People open our panelboard's door by pressing the lower end of a small plate set in it. The plate tips, draws the latch bolt, and offers its upper end as a grip. It also carries the key cylinder. One per door, 3,000 a year.

Datum: centre of the door's 22 × 52 window, on the door's back face; y up, z toward the user, in mm.

- Door: 2 thick. The plate may stand up to 1 proud of it.
- Pivot: a 3 pin across the window at y = -5, z = -4, between housing walls 22 apart. Swing 20°.
- Bolt: below the pivot, at y = -22, it offers a ramp that moves it 0.9 sideways for each 1 pressed inward. It holds by 3.3, and a spring of about 3 N resists.
- Key cylinder: 12 in diameter, 11.5 long under its head, at y = 12. It must sit tight.
- Housing floor: z = -14.5.
- Indoor use, touched daily.

The plate is 20 × 50 mm, so a 1 mm gap runs round it in the window. At 2.5 mm thick it stands 0.5 mm proud of the door. After 20° its upper end has come out by 30 × sin 20° = 10 mm, enough for the fingertips.

A peg with a ball end, 17 mm below the pivot, works the bolt. It moves 5.7 mm inward, which draws the bolt 5.7 × 0.9 = 5.1 mm against the 3.3 mm by which it holds. The ball lets the peg roll and slide on the ramp as the plate tips.

Two lugs carry the pivot, 21.4 mm over their outer faces, so the plate has only 0.3 mm of side play at each wall. Behind the plate a barrel with 2 mm walls supports the key cylinder over its whole length.

Plate, lugs, peg and barrel come out of one zinc die casting. The cylinder's bore is cast undersize, then drilled and reamed for a press fit; the pivot is drilled to 3.1 mm. The pull is then painted, with the cylinder's bore and the pivot holes plugged: a coat 0.05 mm thick on their walls would take up all of the pivot's 0.1 mm of play, and tighten the press fit by as much.

The model, in CadQuery:

```python
"""Lock pull."""

import math
import cadquery as cq

DRAFT = 1
CORNER_R, ROOT_R, CAST_R = 1, 0.6, 0.4
LOCK_W = 22
LOCK_H = 52
LOCK_PLAY, LOCK_PRESS = 0.2, 0.03
PULL_GAP = 1
PULL_T = 2.5
CYLINDER_Y = 12
CYLINDER_D, CYLINDER_DEPTH = 12, 9
HOUSING_WALL = 2
PIVOT_Y, PIVOT_Z = -5, -4
LOCK_PIN_D, PIVOT_PLAY = 3, 0.1
PIVOT_SPAN, PIVOT_LUG_L, PIVOT_LUG_W = LOCK_W - 3 * LOCK_PLAY, 7.5, 5.5
PEG_Y, PEG_Z, PEG_D = -22, -6.5, 4


def pull_casting():
    outline = (
        cq.Sketch()
        .rect(LOCK_W - 2 * PULL_GAP, LOCK_H - 2 * PULL_GAP)
        .vertices()
        .fillet(CORNER_R)
    )
    plate = (
        cq.Workplane("XY")
        .placeSketch(outline)
        .extrude(PULL_T, taper=DRAFT)
        .faces(">Z")
        .edges()
        .fillet(CAST_R)
    )
    barrel = (
        cq.Workplane("XY", origin=(0, CYLINDER_Y, 0))
        .circle(CYLINDER_D / 2 + HOUSING_WALL)
        .extrude(-CYLINDER_DEPTH, taper=DRAFT)
    )
    pull = plate.union(barrel).edges(cq.selectors.RadiusNthSelector(-1)).fillet(ROOT_R)

    lug_outlines = (
        cq.Sketch()
        .rarray(PIVOT_SPAN - PIVOT_LUG_L, 1, 2, 1)
        .rect(PIVOT_LUG_L, PIVOT_LUG_W)
        .reset()
        .vertices()
        .fillet(CORNER_R)
    )
    lugs = (
        cq.Workplane("XY", origin=(0, PIVOT_Y, 0))
        .placeSketch(lug_outlines)
        .extrude(PIVOT_Z - PIVOT_LUG_W / 2, taper=DRAFT)
    )
    peg = (
        cq.Workplane("XY", origin=(0, PEG_Y, 0))
        .circle(PEG_D / 2 - (PEG_Z - PEG_D) * math.tan(math.radians(DRAFT)))
        .extrude(PEG_Z - PEG_D / 2, taper=DRAFT)
        .faces("<Z")
        .edges()
        .fillet(PEG_D / 2)
    )
    return pull.union(lugs).union(peg)


bore = (
    cq.Workplane("XY", origin=(0, CYLINDER_Y, 0))
    .circle((CYLINDER_D - LOCK_PRESS) / 2)
    .extrude(2 * CYLINDER_DEPTH, both=True)
)
pivot = (
    cq.Workplane("YZ", origin=(0, PIVOT_Y, PIVOT_Z))
    .circle((LOCK_PIN_D + PIVOT_PLAY) / 2)
    .extrude(LOCK_W, both=True)
)

result = pull_casting().cut(bore).cut(pivot)
```
